Needed: 40 shafts a year, each turning a robot's outer tool drive while a second shaft runs inside it. Heights are in mm above the lower face of the lower main bearing.

- Main bearings, 40 mm bore: 0 to 12 (pressed on) and 66 to 78 (slid on), with a loose spacer between.
- Gear wheel, 40 mm bore: 78 to 106, with a 12 x 8 x 22 key.
- Lock nut M40 x 1.5, 9 mm thick, from 106; it clamps the stack with 10 kN.
- Cardan fork: face at -32, with a 40 mm recess 4.1 mm deep, six M6 on 58 mm and a 5 mm dowel midway between two of them.
- Inner shaft: 20 mm, in 15 x 28 x 7 bearings at -36 to -29 and 110 to 117.
- Load: 15 N m. If the robot's arms run away, the telescope under the fork hits its end stop and the fork brings 12 kN, acting at height -119 and up to 36° off the axis.

Everything here is concentric, so the shaft is turned from 7075 bar, with the keyway and flange holes milled afterwards. The alloy keeps it light and strong enough for the thread.

A 47 mm collar backs the lower bearing. Its journal is 40.01 mm for a press fit; above that the shaft drops to 39.98 mm, so spacer, upper bearing and wheel slide on. At the thread relief the section is 658 mm². Even if clamp and stop forces add up to 22 kN, that is 33 MPa. A stop 36° off the axis bends the shaft most at the lower bearing: 7050 N x 125 mm/5470 mm³ = 161 MPa, which 7075 can take.

The 24 mm bore clears the inner shaft by 2 mm all round and leaves 3 mm under the 5 mm deep keyway. Bearing seats open at both ends. The 78 mm flange is 22 mm thick, which holds M6 threads 15 mm deep with their drill points. A 4 mm pilot centres the fork.

The part in build123d (millimetres):

```python
"""Hollow shaft. Here z = 0 is the upper face of the lower main bearing, so the brief's heights are z + 12."""

from math import cos, radians, sin
from build123d import *

UPPER_CARDAN_Z = -5
PITCH = {3: 0.5, 4: 0.7, 5: 0.8, 6: 1, 8: 1.25, 10: 1.5, 12: 1.75}
TAP_DRILL = {3: 2.5, 4: 3.3, 5: 4.2, 6: 5, 8: 6.8, 10: 8.5, 12: 10.2}
LEAD_IN = 0.5
SLIP = 0.04  # off the diameter of a pilot
PUSH = 0.02  # off a pin or journal that is pushed in by hand, or on the seat of such a bearing
NIP = 0.01  # interference of a pressed bearing ring, which also gets retaining compound
SNUG = 0.02  # off the bore or seat that a dowel or key is pressed into
HOLLOW_BEARING = (40, 62, 12)  # 71908 AC, angular contact: a pair back to back takes the force of the telescope's end stops
DRIVE_BEARING = (15, 28, 7)  # 6902
PLATE_Z, PLATE_THICK = 98, 28
HEAD_FORK_TOP = 87
HEAD_FORK_CIRCLE = 58
GEAR_WIDTH = 16
GEAR_Z = 78
CASE_BOSS_TOP = 66
CASE_DOWEL = 5
WHEEL_KEY = (12, 8, 22, 5)
HOLLOW_FLANGE, HOLLOW_FLANGE_THICK, HOLLOW_SPIGOT, HOLLOW_BORE, HOLLOW_COLLAR, HOLLOW_THREAD = 78, 22, 4, 24, 47, 11
HOLLOW_Z = UPPER_CARDAN_Z + HEAD_FORK_TOP - PLATE_Z - PLATE_THICK  # its flange's face
HOLLOW_TOP = GEAR_Z + GEAR_WIDTH + HOLLOW_THREAD
DOWN = (Align.CENTER, Align.CENTER, Align.MAX)


def polar(radius, angle):
    return radius * cos(radians(angle)), radius * sin(radians(angle))


def circle_of(diameter, count, start=0):
    return [polar(diameter / 2, start + 360 * k / count) for k in range(count)]


def outline(corners, plane=Plane.XY, circle=None):
    """A sketch through the corners, joined to a circle (centre, radius) if there is one."""
    with BuildSketch(plane) as sketch:
        Polygon(*[c[:2] for c in corners], align=None)
        for u, v, *edge in corners:
            if edge:
                corner = sketch.vertices().sort_by_distance((u, v, 0))[0]
                fillet(corner, edge[0]) if edge[0] > 0 else chamfer(corner, -edge[0])
        if circle:
            with Locations(circle[0]):
                Circle(circle[1])
    return sketch.sketch


def turned(section, mode=Mode.ADD):
    """Revolves corners (radius, z) about Z."""
    revolve(outline(section, Plane.XZ), Axis.Z, mode=mode)


def on(way, points):
    """Places for holes that start at the points, on a face that looks along way."""
    return Locations(*[Plane(origin=p, z_dir=way) for p in points])


def level(points, z, way=1):
    return on((0, 0, way), [(x, y, z) for x, y in points])


def drilled(d, depth):
    Cylinder(d / 2, depth, align=DOWN, mode=Mode.SUBTRACT)


def sunk(d, top):
    Cone(d / 2, top / 2, (top - d) / 2, align=DOWN, mode=Mode.SUBTRACT)


def seat(d, depth):
    drilled(d, depth)
    sunk(d, d + 2 * LEAD_IN)


def tap_drill_depth(size, depth):
    return depth + 3 * PITCH[size]


def tapped(size, depth, blind=True):
    drilled(size, depth)
    if blind:
        drilled(TAP_DRILL[size], tap_drill_depth(size, depth))


def recess(diameter, start, end, outside):
    """A groove round Z, from an outside diameter down to its own."""
    turned([(diameter / 2, start), (outside / 2 + 1, start), (outside / 2 + 1, end), (diameter / 2, end)], Mode.SUBTRACT)


def key_outline(key, shaft, z):
    """The floor of a DIN 6885 seat on the +X side of a shaft."""
    width, _, length, depth = key
    with BuildSketch(Plane.YZ.offset(shaft / 2 - depth)) as slot:
        with Locations((0, z)):
            SlotOverall(length, width - SNUG, rotation=90)
    return slot.sketch


def key_seat(key, shaft, z):
    extrude(key_outline(key, shaft, z), key[3] + 1, mode=Mode.SUBTRACT)


HEAD_FORK_SCREWS, HEAD_FORK_DOWEL = circle_of(HEAD_FORK_CIRCLE, 6), polar(HEAD_FORK_CIRCLE / 2, 90)
HOLLOW_JOURNAL = (HOLLOW_BEARING[0] + NIP) / 2
HOLLOW_SHANK = (HOLLOW_BEARING[0] - PUSH) / 2
HOLLOW_END, DRIVE_SEAT = HOLLOW_Z - HOLLOW_SPIGOT, (DRIVE_BEARING[1] - NIP) / 2
THREAD_RELIEF = (HOLLOW_TOP - HOLLOW_THREAD - 2, HOLLOW_TOP - HOLLOW_THREAD + 1, HOLLOW_BEARING[0] / 2 - 1.2)  # from, to, radius
HOLLOW_PILOT = (HOLLOW_BEARING[0] - SLIP) / 2
HOLLOW_SECTION = [(DRIVE_SEAT, HOLLOW_END, -LEAD_IN), (HOLLOW_PILOT, HOLLOW_END, -LEAD_IN), (HOLLOW_PILOT, HOLLOW_Z), (HOLLOW_FLANGE / 2, HOLLOW_Z, -LEAD_IN), (HOLLOW_FLANGE / 2, HOLLOW_Z + HOLLOW_FLANGE_THICK, -1),
                  (HOLLOW_COLLAR / 2, HOLLOW_Z + HOLLOW_FLANGE_THICK), (HOLLOW_COLLAR / 2, -HOLLOW_BEARING[2]), (HOLLOW_JOURNAL, -HOLLOW_BEARING[2]), (HOLLOW_JOURNAL, 1), (HOLLOW_SHANK, 2),
                  (HOLLOW_SHANK, HOLLOW_TOP, -1.2), (DRIVE_SEAT, HOLLOW_TOP, -LEAD_IN), (DRIVE_SEAT, HOLLOW_TOP - DRIVE_BEARING[2]), (HOLLOW_BORE / 2, HOLLOW_TOP - DRIVE_BEARING[2]), (HOLLOW_BORE / 2, HOLLOW_END + DRIVE_BEARING[2]), (DRIVE_SEAT, HOLLOW_END + DRIVE_BEARING[2])]
WHEEL_KEY_Z = CASE_BOSS_TOP + 2 + WHEEL_KEY[2] / 2

start, end, radius = THREAD_RELIEF
with BuildPart() as part:
    turned(HOLLOW_SECTION)
    recess(2 * radius, start, end, HOLLOW_BEARING[0])
    key_seat(WHEEL_KEY, HOLLOW_BEARING[0], WHEEL_KEY_Z)
    with level(HEAD_FORK_SCREWS, HOLLOW_Z, -1):
        tapped(6, 15)
    with level([HEAD_FORK_DOWEL], HOLLOW_Z, -1):
        seat(CASE_DOWEL - SNUG, 8)

result = part.part
```
